Each side cover of our treatment cabinet is a 3 mm formed ABS shell of roughly 2 kg. It hangs on the steel frame at four points, and this part makes one such point.

Datum is the fixing point on the frame. There, either an M5 screw or a plain pin of 6.4 mm diameter points along the cabinet. The shell's inner face runs parallel to that axis, 52 mm to one side. On the other side a frame tube stands 10 mm away. No screw heads may show outside.

Formed shells and welded frames both vary by a millimetre or so, and the fixing must absorb that without straining the shell. The shell comes off for service and goes back in the same place. We need 1,600 a year.

No screw may show, so the bracket is bonded to the shell. A plain L of 2 mm galvanised sheet does this: laser cut, bent once, and needing no paint.

The foot is 50 × 30 mm, which spreads the glue over about 1,400 mm² of ABS. The leg reaches 49.5 mm from the hole to the foot's outer face, leaving 2.5 mm for the bond. Behind the hole it runs on 9 mm, so it stays 1 mm clear of the frame tube.

One 6.6 mm hole suits both fixings. It slides over the 6.4 mm pin with 0.2 mm of play, and leaves an M5 screw 0.8 mm to each side for setting. Larger errors in height and along the cabinet are taken out in bonding: shell and bracket are both held on the frame while the glue sets, so the hole ends up where its fixing is. After that the shell returns to within 0.1 mm at a pin and 0.8 mm at a screw.

Square to the shell, the bond absorbs the errors. Shell and frame, each 1 mm out, can bring the shell's face 2 mm nearer or further. With a reach of 51.95 mm the bond would have only 0.05 mm to give, and the nearer shell would be strained by 1.95 mm. The reach of 49.5 mm leaves a gap of 0.5 to 4.5 mm, which a two-part gap-filling adhesive fills.

CAD program (FreeCAD, mm):

```python
"""Shell bracket."""

import math
import FreeCAD as App
import Part
from FreeCAD import Vector

STAND_OFF = 62  # between the frame and the covers
BRACKET_W = 30
BRACKET_T = 2
BRACKET_FOOT = 50
TAB = (20, 30, 5)
SETTING = 6.6  # a hole for M5 that lets the cover be set on the welded frame


def sin(a):
    return math.sin(math.radians(a))


def cos(a):
    return math.cos(math.radians(a))


def tan(a):
    return math.tan(math.radians(a))


def round_corner(shape, x, z, radius):
    """Rounds the edge along y that passes through (x, z)."""
    middle = Vector(x, 0, z)
    edges = [e for e in shape.Edges if (e.CenterOfMass - middle).Length < 1e-4]
    return shape.makeFillet(radius, edges)


BOND = 2.5  # gap-filling adhesive under the foot: 0.5 to 4.5 when shell and frame are each 1 out
BRACKET_TAIL = 9
SHELL_BRACKET = (STAND_OFF - TAB[0] / 2 - BOND, 0)


def make_bracket(reach, lean):
    """Its foot is bonded to a cover while both are held on the frame, so that the screw's hole meets its thread."""
    t = BRACKET_T
    toe = (reach + BRACKET_FOOT * sin(lean), BRACKET_FOOT * cos(lean))
    inner = (reach - t * tan(45 - lean / 2), t)
    section = [(-BRACKET_TAIL, 0), (reach, 0), toe, (toe[0] - t * cos(lean), toe[1] + t * sin(lean)), inner, (-BRACKET_TAIL, t)]
    points = [Vector(x, -BRACKET_W / 2, z) for x, z in section]
    bracket = Part.Face(Part.makePolygon(points + points[:1])).extrude(Vector(0, BRACKET_W, 0))
    bracket = round_corner(bracket, inner[0], inner[1], t)
    bracket = round_corner(bracket, reach, 0, 2 * t)
    return bracket.cut(Part.makeCylinder(SETTING / 2, 3 * t, Vector(0, 0, -t)))


result = make_bracket(*SHELL_BRACKET)
Part.show(result)
```
